This pinion links two gear stages in a servo and carries its own driving wheel. Heights are in mm above the base.

- It drives a wheel of 37 teeth, module 0.4, 20°, shift -0.24, between z 32.1 and 35.2, on an axis 9.3 away. The reduction is 4.11:1. At stall the tooth force is 116 N.
- Its driving wheel has a hub from z 30.2 to 31.7, pushed on from below, and passes 0.21 N m. The hub's hole will be cut to suit.
- Two brass bushes, bore 2.00 and 1.3 deep, guide it. The lower one opens upward at z 30.0, the upper one downward at z 35.6. The worse carries 81 N.
- The wheel must not rub on the lower bush. Some end float is wanted, 0.1 to 0.2.
- It runs greased, at up to 1,000 rpm.

A reduction of 4.11 against 37 teeth means 9 teeth. With a shift of +0.5 the root is 3.0 mm across. A 2 mm bore for a fixed pin would leave only 0.5 mm of steel under the teeth, so the pinion is solid and turns on two journals of 1.98 mm.

Each journal is 1.2 mm long, short of its bush's floor, so the shoulders take the thrust. Between them the body is 5.45 mm, which gives 0.15 mm of float. At the shoulder a journal bends by 81 N x 0.68 mm / 0.76 mm³ = 72 MPa.

The lowest 1.7 mm of the teeth is turned down to 4 mm. These stubs drive the wheel, and stand 0.2 mm out below it to keep it off the bush. The steel is 16MnCr5, hobbed and case-hardened for the flanks; journals and shank are ground.

The part in build123d (millimetres):

```python
"""Second pinion. Solid, with a journal at each end. Its origin is in the lower shoulder, which stands on the lower bush at z 30.0 above the base."""

import math
from typing import NamedTuple
from build123d import *

STANDING = (Align.CENTER, Align.CENTER, Align.MIN)
SIDES = (1, -1)
DECK_UNDER = 22.6


class Gear(NamedTuple):
    module: float
    teeth: int
    shift: float
    tip_d: float
    backlash: float  # comes off the tooth's thickness

    @property
    def root_d(self):
        return self.module * (self.teeth - 2.5 + 2 * self.shift)


class Compound_gear(NamedTuple):
    """A wheel that is pressed on the turned-down teeth of its pinion."""
    wheel: Gear
    face: float
    pinion: Gear
    shank_d: float
    pilot_d: float


class Bush(NamedTuple):
    """A knurled brass bush, and the boss that it is pressed into."""
    d: float
    length: float
    boss_d: float


PRESSURE_ANGLE = 20
PINION_PLAY = 0.01
FINE_PLAY = 0.04
THIRD_PLAY = 0.03
FINE_PINION, FINE_WHEEL = Gear(0.3, 11, 0.45, 4.1, PINION_PLAY), Gear(0.3, 51, -0.45, 15.6, FINE_PLAY)  # the first two meshes
FIRST = Compound_gear(FINE_WHEEL, 0.8, FINE_PINION, 3.5, 3)
SECOND = Compound_gear(FINE_WHEEL, 1.3, Gear(0.4, 9, 0.5, 4.7, PINION_PLAY), 4, 3.3)
THIRD = Compound_gear(Gear(0.4, 37, -0.24, 15.4, THIRD_PLAY), 3.1, Gear(0.5, 11, 0.4, 6.8, PINION_PLAY), 5.9, 5)
OUTPUT_FACE = 3.8
END_FLOAT, GEAR_GAP = 0.15, 0.4  # each gear stands on its seat and can rise by END_FLOAT, which leaves 0.25 between any two that overlap
PROUD = 0.2  # of a pinion beyond its wheel: only the pinions' ends bear
EDGE = 0.1
CUP_ROOF = 1.5
PIN_FLOAT = 0.1
STUB_D, STUB_ROOT_R = 1.98, 0.1  # the second pinion has no room for a 2 mm bore, the finest that is reamed: it is cut on its shaft
LONG_BUSH, SHORT_BUSH = Bush(5, 2.2, 7.6), Bush(4, 1.3, 6.2)  # for the middle pin; for the second gear
BUSH_CHAMFER = 0.15
FIRST_PINION_Z = DECK_UNDER + LONG_BUSH.length
FIRST_WHEEL_Z = FIRST_PINION_Z + PROUD
SECOND_WHEEL_Z = FIRST_WHEEL_Z + FIRST.face + GEAR_GAP
OUTPUT_Z = SECOND_WHEEL_Z + SECOND.face + GEAR_GAP  # here the third pinion stands on the first, too
THIRD_WHEEL_Z = OUTPUT_Z + OUTPUT_FACE + GEAR_GAP
UPPER_BEARING_Z = THIRD_WHEEL_Z + THIRD.face + GEAR_GAP
BUSHES_TOP = UPPER_BEARING_Z + SHORT_BUSH.length
CUP_HEIGHT = THIRD_WHEEL_Z - GEAR_GAP - SECOND_WHEEL_Z
SECOND_PINION_Z = SECOND_WHEEL_Z + CUP_HEIGHT - CUP_ROOF - PROUD
STUB_LENGTH = SHORT_BUSH.length - PIN_FLOAT


def level(z):
    """A sketch plane at height z that faces up."""
    return Plane.XY.offset(z)


def edges_at(builder, z):
    return builder.edges().filter_by_position(Axis.Z, z - 0.01, z + 0.01)


def polar(r, angle):
    return r * math.cos(angle), r * math.sin(angle)


def flank(gear, inner_d, outer_d):
    """Radius and half angle of a tooth from inner_d to outer_d; under the base circle it is radial."""
    alpha = math.radians(PRESSURE_ANGLE)
    base = gear.module * gear.teeth / 2 * math.cos(alpha)
    involute = lambda a: math.tan(a) - a
    at_base = (math.pi / 2 + 2 * gear.shift * math.tan(alpha) - gear.backlash / gear.module) / gear.teeth + involute(alpha)
    start = max(base, inner_d / 2)
    radii = [start + (outer_d / 2 - start) * f for f in (0, 0.25, 0.6, 1)]
    curve = [(r, at_base - involute(math.acos(base / r))) for r in radii]
    return [(inner_d / 2, at_base)] * (start > inner_d / 2) + curve


def toothed(gear, z, inner_d=None, outer_d=None):
    """The outline of a spur gear at height z, with a tooth on +x."""
    points = flank(gear, inner_d or gear.root_d, outer_d or gear.tip_d)
    (root_r, root_half), (tip_r, tip_half), pitch = points[0], points[-1], math.tau / gear.teeth
    with BuildSketch(level(z)) as outline:
        with BuildLine():
            for middle in (k * pitch for k in range(gear.teeth)):
                for side in SIDES:
                    spots = [polar(r, middle + side * half) for r, half in points]
                    Spline(*spots[-4:])
                    if len(spots) > 4:
                        Line(*spots[:2])
                ThreePointArc(*(polar(tip_r, middle + a) for a in (-tip_half, 0, tip_half)))
                ThreePointArc(*(polar(root_r, middle + a) for a in (root_half, pitch / 2, pitch - root_half)))
        make_face()
    return outline.sketch


def turned(profile):
    """The half section of a round piece, from its (radius, height) corners."""
    with BuildSketch(Plane.XZ) as section:
        with BuildLine():
            Polyline(*profile, close=True)
        make_face()
    return section.sketch


def pinion_outline(stage, length, shank):
    """A pinion's turned outside as (radius, height), from the shank's end."""
    tip_r, shank_r = stage.pinion.tip_d / 2, stage.shank_d / 2
    return [(shank_r - 0.15, 0), (shank_r, 0.15), (shank_r, shank), (tip_r, shank), (tip_r, length - EDGE), (tip_r - EDGE, length)]


SECOND_PINION = (SECOND, BUSHES_TOP - SHORT_BUSH.length - END_FLOAT - SECOND_PINION_Z, CUP_ROOF + PROUD)

stage, length, shank = SECOND_PINION
with BuildPart() as part:
    extrude(toothed(stage.pinion, 0, outer_d=stage.pinion.tip_d + 0.02), amount=length)
    revolve(turned([(0, 0), *pinion_outline(stage, length, shank), (0, length)]), Axis.Z, mode=Mode.INTERSECT)
    with Locations((0, 0, -STUB_LENGTH)):
        Cylinder(STUB_D / 2, length + 2 * STUB_LENGTH, align=STANDING)
    ends = part.edges().filter_by(GeomType.CIRCLE).filter_by(lambda edge: abs(edge.radius - STUB_D / 2) < 0.01).sort_by(Axis.Z)
    fillet(ends[1:3], STUB_ROOT_R)
    chamfer(edges_at(part, -STUB_LENGTH) + edges_at(part, length + STUB_LENGTH), BUSH_CHAMFER)

result = part.part
```
